This wall closes one end of a sealed transformer tank, cools its oil without fans, and flexes as the oil swells. It must shed 5.8 kW to air at up to 40 °C, with the top oil at most 60 K warmer, and take up about 0.23 litres per kelvin.

It is welded onto a flat frame, whose landing runs from 1652 × 860 mm inside to 1732 × 940 mm outside. The wall may stand out 530 mm from there. Flat stays, 760 mm long, 12 mm wide and 6 mm thick, but relieved to 5 mm over the middle 452 mm to take a bead, can be set inside to tie thin faces together, and 8 mm rods, 1590 mm long, will be welded across the outside.

The oil's pressure at the foot reaches 24 kPa on a hot day. A fault can bring 41 kPa, which may bend the wall but not open it. Our forming line presses beads only 1 mm deep. Outdoor use, 400 a year.

Cooling and breathing both call for a large area of thin sheet, so the wall is folded from 1.5 mm S235 coil into 27 hollow fins, whose edges are seam-welded.

Each fin is 900 mm high and 400 mm deep. The faces give 27 × 2 × 0.9 × 0.4 = 19.4 m², so they shed 5800 / 19.4 = 300 W/m². The oil gap is 6 mm and the pitch 60 mm.

A stay halfway into each fin cuts the free span to (400 − 12) / 2 = 194 mm. The stress is then 0.024 × 194² / (2 × 1.5²) = 201 MPa, below the yield of 235 MPa. Sheet of 1.2 mm would see 314 MPa. The faces still swell on both sides of the stay.

The base sheet is 1664 × 906 mm, so all its edges land on the frame. One face has a bead 1 mm deep, and both are pinched in beside the seams.

The part in CadQuery (millimetres):

```python
"""End wall."""

import cadquery as cq

FIN_SHEET = 1.5
FIN_GAP = 6
FIN_DEPTH = 400
FIN_H = 900
FIN_RIM = 3
FIN_FOLD_R = 3
FIN_W = FIN_GAP + 2 * FIN_SHEET
WALL_H = FIN_H + 2 * FIN_RIM
BEAD_L, BEAD_W, BEAD_DEPTH, BEAD_FLANK = 450, 70, 1, 80  # the spot welder sets one face of each fin down onto its stay
PINCH_W, PINCH_DEPTH, SEAM_W = 26, 1, 2.5  # the corrugator's jaws draw the faces in only so far beside the edge seams
END_WALL = dict(count=27, pitch=60, end=47.5)


def all_round(quarter):
    """The corners of the first quadrant, mirrored into the other three."""
    half = quarter + [(-x, y) for x, y in quarter[::-1]]
    return half + [(-x, -y) for x, y in half]


def fin(inset):
    """One fin, with its bead toward +x; with an inset of one sheet, the oil inside it."""
    face, edge = FIN_W / 2 - inset, FIN_H / 2
    flank = [(face, edge - PINCH_W), (face - PINCH_DEPTH, edge - 2 * SEAM_W), (face, edge - SEAM_W), (face, edge)]
    profile = cq.Workplane("XZ").polyline(all_round(flank)).close().extrude(-FIN_DEPTH)
    bead = (
        cq.Workplane(cq.Plane((face, FIN_DEPTH / 2, 0), (0, 0, 1), (-1, 0, 0)))
        .slot2D(BEAD_L, BEAD_W)
        .extrude(BEAD_DEPTH, taper=BEAD_FLANK)
    )
    return (
        cq.Workplane("XY")
        .box(2 * face, FIN_DEPTH - inset, FIN_H - 2 * inset, centered=(True, False, True))
        .edges("|Z")
        .edges(">Y")
        .fillet(FIN_FOLD_R - inset)
        .intersect(profile)
        .cut(bead)
    )


def fin_places(wall):
    """Each fin has its bead toward the nearer end of the wall."""
    xs = [(k - (wall["count"] - 1) / 2) * wall["pitch"] for k in range(wall["count"])]
    return [cq.Location((x, 0, 0), (0, 1, 0), 180 if x < 0 else 0) for x in xs]


def at_places(body, places):
    """A copy of the body at each of the places."""
    return cq.Workplane(obj=cq.Compound.makeCompound([body.val().moved(place) for place in places]))


wall = END_WALL

outside, inside = fin(0), fin(FIN_SHEET)
places = fin_places(wall)
panel = (
    cq.Workplane("XY")
    .box(
        (wall["count"] - 1) * wall["pitch"] + FIN_W + 2 * wall["end"],
        FIN_SHEET,
        WALL_H,
        centered=(True, False, True),
    )
    .union(at_places(outside, places))
    .cut(at_places(inside, places))
)

result = panel
```
